Bare battery lugs hang under a drone's power board, close to its metal frame. This part insulates them and holds their leads. Datum: midway between the lugs' pins, on the bottom plate's top; x aft.

- Lugs: barrels 6.1 mm across and 9 mm long, centred at x = 0, y = ±5.5, 8.65 mm up, open forward.
- Leads: 6.3 mm over insulation, running forward. Their pull must not reach the solder.
- Power board: underside 12.4 mm up, fitted after this part.
- Metal arm roots: 10.5 mm either side from x = −2.5; the gap closes at x = 6.6.
- Plate holes: 3.2 mm across, 3 mm deep, at (1, ±6).
- A 1.4 mm coaxial lead runs along the centre line, 10.5 mm up, and must not creep lengthwise.
- Electrical duty: 25.2 V, up to 140 A for a second. A fault must not set the part alight.
- Quantity: 20,000 a year.

Full battery voltage next to a metal frame calls for walls round each lug, in a material that puts itself out. I mould the tray in flame-retardant PA6-GF30.

Each lug has its own cell, with walls 1.5 mm thick at the foot. The tray is 20.6 mm wide, which leaves 0.2 mm to the arm roots at each side, and its walls end 0.1 mm below the power board. The board thus closes the cells and keeps the tray down, so it needs no screws.

Two pegs enter the plate 2.5 mm deep, and skirts at the sides stand on it.

Ahead of the cells the floor runs on as a nose, notched for a cable tie that clamps both leads on their insulation. Pull ends there, before the solder.

Between the cells is a slot, 1.2 mm wide at its foot and 1.33 mm at the coaxial lead's height. The 1.4 mm lead is wedged in it.

The model, in CadQuery:

```python
"""Lead tray. The brief's datum lies at (64.5, 0, 9) here; x runs aft and z up.
It stands on its skirts between the arm roots, two pegs locate it, and the power board shuts it in. Each bare lug lies in a cell of its own, the coaxial lead is wedged
in the slot between the cells, and a tie round the nose clamps the battery leads on their insulation"""

import math
import cadquery as cq

RIGHT = 1
LEFT = -1
ADAPTER_T = 4
BOTTOM_T = 3
ARM_T = 6
CLAMP_T, Z_CARGO = 2, 2
Z_BOTTOM = Z_CARGO + ADAPTER_T
Z_FLOOR = Z_BOTTOM + BOTTOM_T
Z_ARM = Z_FLOOR + ARM_T
NUT_H = 2.4
WALL = 1.5
DRAFT = 0.75
SNUG = 0.1


def both(points):
    """Each point on the right and on the left."""
    return [(p[0], side * p[1]) for p in points for side in (RIGHT, LEFT)]


def whole(half):
    """The right half of an outline, from the tail to the nose, with its mirror image."""
    return [*half, *[(x, -y) for x, y in reversed(half)]]


TRAY_GAP = 10.5
POWER_X = 75
TRAY_PEGS = both([(65.5, 6)])
PEG_D = 2.9
POWER_PAD = (-10.5, 5.5)
SPACER_L = 2
Z_POWER = Z_ARM + CLAMP_T + NUT_H + SPACER_L
BATTERY_LEAD_D = 6.3
LUG_L = 9
LUG_AXIS = 3.75
LUG_X, LEAD_Y, Z_LEAD = POWER_X + POWER_PAD[0], POWER_PAD[1], Z_POWER - LUG_AXIS
Z_TRAY = Z_LEAD - BATTERY_LEAD_D / 2
TRAY_FRONT, TRAY_WALLS, TRAY_SKIRT, TRAY_REAR, TRAY_HALF = 50, 55.6, 61.5, LUG_X + LUG_L / 2 + 2 * SNUG + WALL, TRAY_GAP - 2 * SNUG
COAX_SLOT = 1.2
TIE_X = 53
TIE_W = 2.5


def oblong(x0, y0, x1, y1, z, r=0, by=0):
    """The rectangle between two corners at height z, with its edges moved inward."""
    sketch = cq.Sketch().rect(abs(x1 - x0) - 2 * by, abs(y1 - y0) - 2 * by)
    if r:
        sketch = sketch.vertices().fillet(r - by).reset()
    return sketch.moved(cq.Location(cq.Vector((x0 + x1) / 2, (y0 + y1) / 2, z)))


def drafted(x0, y0, x1, y1, z0, z1, r=0, angle=DRAFT):
    """The rectangle at z0, narrowing by that angle on its way to z1."""
    by = abs(z1 - z0) * math.tan(math.radians(angle))
    return (
        cq.Workplane("XY")
        .placeSketch(oblong(x0, y0, x1, y1, z0, r), oblong(x0, y0, x1, y1, z1, r, by))
        .loft(ruled=True)
    )


LEAD_IN = 0.3

under, top, waist, slot = Z_TRAY - WALL, Z_POWER - SNUG, LEAD_Y + BATTERY_LEAD_D / 2, COAX_SLOT / 2
toe = TIE_X - TIE_W / 2 - 2 * SNUG
floor = whole([(TRAY_REAR, TRAY_HALF), (TRAY_WALLS - 1, TRAY_HALF), (TRAY_WALLS - 1, waist), (toe, waist), (toe, TRAY_HALF), (TRAY_FRONT, TRAY_HALF)])

tray = (
    cq.Workplane("XY", origin=(0, 0, under))
    .polyline(floor)
    .close()
    .extrude(Z_TRAY - under)
    .edges("|Z and >X")
    .fillet(1)
    .union(drafted(TRAY_WALLS, -TRAY_HALF, TRAY_REAR, TRAY_HALF, Z_TRAY, top, r=1))
    .union(drafted(TRAY_FRONT, -slot - WALL, TRAY_WALLS + 1, slot + WALL, Z_TRAY, Z_LEAD + 1))
    .cut(drafted(TRAY_FRONT - 1, -slot, TRAY_REAR + 1, slot, Z_TRAY, top, angle=-DRAFT))
)
for side in (RIGHT, LEFT):
    tray = tray.cut(
        drafted(TRAY_FRONT - 1, side * (slot + WALL), TRAY_REAR - WALL, side * (TRAY_HALF - WALL), Z_TRAY, top, r=0.5, angle=-DRAFT)
    ).union(drafted(TRAY_SKIRT, side * (TRAY_HALF - WALL), TRAY_REAR - 1, side * TRAY_HALF, under, Z_FLOOR))

peg_l = under - Z_BOTTOM - 0.5
peg = cq.Workplane(obj=cq.Solid.makeCone(PEG_D / 2 - 0.05, PEG_D / 2 + 0.1, peg_l))
for x, y in TRAY_PEGS:
    tray = tray.union(peg.translate((x, y, under - peg_l)))

result = tray.faces("<Z").edges().chamfer(LEAD_IN)
```
